You're designing the driven wheel of a pool robot's track, the same piece for left and right. It takes 2.7 N m rated and 5.5 at the current limit, and the stretched track pulls it backward with 100 N.

Distances are from the robot's middle. The wheel turns on a bushing 29 mm across at its flange, narrowing outboard by 0.6° a side to 28.5 mm at its end; the bushing's flange ends at 163 and a retaining disc sits at 188. A 15-tooth pinion (module 1.5, 20°) drives it from inside, its axis 45 mm from the wheel's, teeth from 163.5 to 170.8. On one side a 17-tooth gear, 43.5 mm from the axis, takes power off the same teeth for a brush. The track is a band from 162 to 200 with 10.5 mm pitch on a 66.8 mm radius, 3.5 mm thick. Its inner teeth are 3.5 mm high, about 5 mm wide at the root, and end at 192. A snap-on cover closes the outside, with four legs at 21 mm radius. Chlorine and sand; 40,000 a year.

Both gears' centre distances call for a ring of 75 teeth. It is moulded into the rim, so no joint between gear and wheel has to carry 5.5 N m. PP-GF30 is stiff enough for the rim and takes up hardly any water.

Outside the ring lie 40 cogs, with about 2.7 mm of rim left between the two sets of teeth at the thinnest place. The grooves are 3.8 mm deep, so the band rests on the land and not on its teeth. From 192.5 outward the land is plain; its shoulder stops the track's teeth from moving outboard.

A 2.4 mm web joins rim and hub, with four pairs of ribs. It leaves the ring open inboard for the gears and the wheel hollow outboard. The hub runs from 163.2 to 187.7, 0.5 mm shorter than its space. Four slots in the web take the cover's legs. The gate is on the inboard rim, clear of the track.

The part in build123d (millimetres):

```python
"""Front wheel. z runs outboard along the axle; z = 0 is the inboard face of the web, 172 from the robot's middle."""

import math
from build123d import *

def polar(r, degrees, at=(0, 0)):
    return at[0] + r * math.cos(math.radians(degrees)), at[1] + r * math.sin(math.radians(degrees))


def oblong(width, length, r=0, at=(0, 0)):
    return [(at[0] + i * width / 2, at[1] + j * length / 2, r) for i, j in ((1, -1), (1, 1), (-1, 1), (-1, -1))]


DRAFT = 0.6  # degrees, on walls, ribs and bores
WALL = 2.4  # the web
HEAVY = 3.0  # the rim under the grooves, outboard of the web
CORNER = WALL / 2
ROOT = 0.7  # radius at the root of a rib or boss
TRACK_PITCH = 10.5
BELT = 3.5
TOOTH = 3.5
TOOTH_END = 192  # the teeth stop short of the outer edge
FRONT_TEETH = 40
MODULE = 1.5
RING_TEETH = 75
BACKLASH = 0.3
STUB_END = 188
BUSH_D = 29
WHEEL_IN, WEB, COVER_SEAT, WHEEL_OUT = 163.2, 172, 195.5, 199
CLIP_R = 21.3  # outside of the wheel cover's legs


def slope(degrees=DRAFT):
    return math.tan(math.radians(degrees))


def outline(corners, z=0, grow=0):
    """A closed wire round corners (x, y, radius), moved outward by grow."""
    spots = [Vector(c[0], c[1], z) for c in corners]
    hand = math.copysign(1, sum(a.cross(b).Z for a, b in zip(spots, spots[1:] + spots[:1])))
    bends = []
    for k, corner in enumerate(corners):
        u, v = (spots[k] - spots[k - 1]).normalized(), (spots[(k + 1) % len(spots)] - spots[k]).normalized()
        tip = spots[k] + Vector(u.Y + v.Y, -u.X - v.X) * (hand * grow / (1 + u.dot(v)))
        turn = math.atan2(u.cross(v).Z, u.dot(v))
        if len(corner) > 2 and corner[2]:
            r = max(corner[2] + grow * hand * math.copysign(1, turn), 0.3)
            reach = r * math.tan(abs(turn) / 2)
            bends.append((tip - u * reach, tip + (v - u).normalized() * r * (1 / math.cos(turn / 2) - 1), tip + v * reach))
        else:
            bends.append((tip,))
    edges = []
    for bend, following in zip(bends, bends[1:] + bends[:1]):
        edges += [Edge.make_three_point_arc(*bend)] if len(bend) == 3 else []
        edges.append(Edge.make_line(bend[-1], following[0]))
    return Wire(edges)


def prism(corners, z0, z1, grow=0, draft=0):
    """The outline at z0, carried to z1; it narrows on the way by the draft."""
    if not draft:
        return Solid.extrude(Face(outline(corners, z0, grow)), (0, 0, z1 - z0))
    return Solid.make_loft([outline(corners, z0, grow), outline(corners, z1, grow - abs(z1 - z0) * slope(draft))], ruled=True)


def rod(d, z0, z1, at=(0, 0), draft=0):
    """A round post or hole, d across at z0; it narrows toward z1 by the draft."""
    base, high = Plane((*at, z0), x_dir=(1, 0, 0), z_dir=(0, 0, z1 - z0)), abs(z1 - z0)
    return Solid.make_cone(d / 2, d / 2 - high * slope(draft), high, base) if draft else Solid.make_cylinder(d / 2, high, base)


def turned(profile, at=(0, 0)):
    """A profile of (radius, z, corner radius), revolved about z."""
    return Solid.revolve(Face(outline(profile).moved(Location(Plane.XZ))), 360, Axis.Z).moved(Pos(*at))


def rib(a, b, root, tip, thick):
    """A straight rib from a to b, thick at its tip and drafted toward its root."""
    side = (Vector(*b) - Vector(*a)).normalized().cross(Vector(0, 0, thick / 2))
    return prism([(p.X, p.Y) for p in (Vector(*a) + side, Vector(*b) + side, Vector(*b) - side, Vector(*a) - side)], tip, root, draft=-DRAFT)


def creases(shape, inside=True, skip=frozenset()):
    """The sharp inside corners of a shape, or its sharp outside edges."""
    met, found = {}, ShapeList()
    for face in shape.faces():
        for edge in (edge for edge in face.edges() if edge not in skip):
            normal = face.normal_at(edge @ 0.5)
            if edge in met and normal.dot(met[edge]) < math.cos(math.radians(25)) and (normal.cross(met[edge]).dot(edge % 0.5) < 0) == inside:
                found.append(edge)
            met[edge] = normal
    return found


def roots(builder):
    """The inside corners that the last feature has made."""
    kept = set(builder.obj_before.edges()) & set(builder.part.edges())
    before = creases(builder.obj_before, skip=kept)
    return [edge for edge in creases(builder.part, skip=kept) if all(old.distance_to(edge @ 0.5) > 0.01 for old in before)]


def turns(shape, count, start=0):
    return [shape.rotate(Axis.Z, start + 360 * k / count) for k in range(count)]


def gear_outline(teeth, z, over, under, fat, foot=0):
    """Involute teeth that stand so many modules over and under the pitch circle; fat is added all round, and foot is the radius at their roots."""
    pitch_r = MODULE * teeth / 2
    base_r, tip_r, root_r = pitch_r * math.cos(math.radians(20)), pitch_r + over * MODULE + fat, pitch_r - under * MODULE + fat
    involute = lambda r: math.degrees(math.tan(a := math.acos(min(base_r / r, 1))) - a)
    half = lambda r: 90 / teeth + math.degrees(fat / base_r) + involute(pitch_r) - involute(r)
    low = max(base_r, root_r)
    edges = []
    for k in range(teeth):
        at = lambda r, side, k=k: (*polar(r, 360 * k / teeth + side * half(r)), z)
        flank = [low, (2 * low + tip_r) / 3, tip_r]
        edges += [Edge.make_line(at(root_r, -1), at(low, -1))] if low > root_r else []
        edges += [Edge.make_three_point_arc(*(at(r, -1) for r in flank)), Edge.make_line(at(tip_r, -1), at(tip_r, 1)),
                  Edge.make_three_point_arc(*(at(r, 1) for r in flank[::-1]))]
        edges += [Edge.make_line(at(low, 1), at(root_r, 1))] if low > root_r else []
        edges.append(Edge.make_line(at(root_r, 1), at(root_r, -1, k + 1)))
    wire = Wire(edges)
    return wire.fillet_2d(foot, [v for v in wire.vertices() if math.isclose(math.hypot(v.X, v.Y), root_r)]) if foot else wire


teeth = FRONT_TEETH
driven = True

land = teeth * TRACK_PITCH / math.tau - BELT / 2 - 0.02
root = land - TOOTH - 0.3
inner, shoulder, seat, outer = (x - WEB for x in (WHEEL_IN, TOOTH_END + 0.5, COVER_SEAT, WHEEL_OUT))
rim = root - HEAVY
cogs = []
for k in range(teeth):
    turn = 360 * (k + 0.5) / teeth
    cogs += [polar(r, turn + math.degrees(half / r)) for r, half in ((root, -2.1), (land, -1.6), (land, 1.6), (root, 2.1))]
with BuildPart() as part:
    add(prism(cogs, shoulder, inner, draft=DRAFT))
    add(turned([(0, shoulder), (land, shoulder), (land - 0.1, outer, 0.6), (land - 2.5, outer), (land - 2.6, seat, 0.5), (0, seat)]))
    add(rod(2 * rim, WALL, outer, draft=-DRAFT), mode=Mode.SUBTRACT)
    fillet(roots(part), CORNER)
    if driven:
        add(Solid.make_loft([gear_outline(RING_TEETH, z, 1.2, 0.85, BACKLASH / 4 - z * slope()) for z in (0, inner)], ruled=True),
            mode=Mode.SUBTRACT)
    else:
        add(rod(2 * rim - 0.6, 0, inner, draft=-DRAFT), mode=Mode.SUBTRACT)
        fillet(roots(part), CORNER)
    # Hub, spokes and the slots for the cover
    add([rod(34.4, 1, inner, draft=DRAFT), rod(34.4, 1, STUB_END - 0.3 - WEB, draft=DRAFT)])
    fillet(roots(part), CORNER)
    for y in (-4.5, 4.5) if driven else (0,):
        add(turns(rib((15.5, y), (rim + 1, y), 1, 13, 1.6), 4, 45))
        fillet(roots(part), ROOT)
    if driven:
        window = (rod(2 * rim - 12, -1, 4) - rod(56, -1, 4)) & prism([(12, 0), (70, -58), (70, 58)], -1, 4)
        add(turns(window, 4), mode=Mode.SUBTRACT)
    add(turns(prism(oblong(3.2, 9, 0, (CLIP_R - 1.5, 0)), -2, 4), 4), mode=Mode.SUBTRACT)
    add([rod(BUSH_D + 0.3, inner, outer, draft=DRAFT), rod(BUSH_D + 1.3, inner, inner + 1, draft=45)], mode=Mode.SUBTRACT)

result = part.part
```
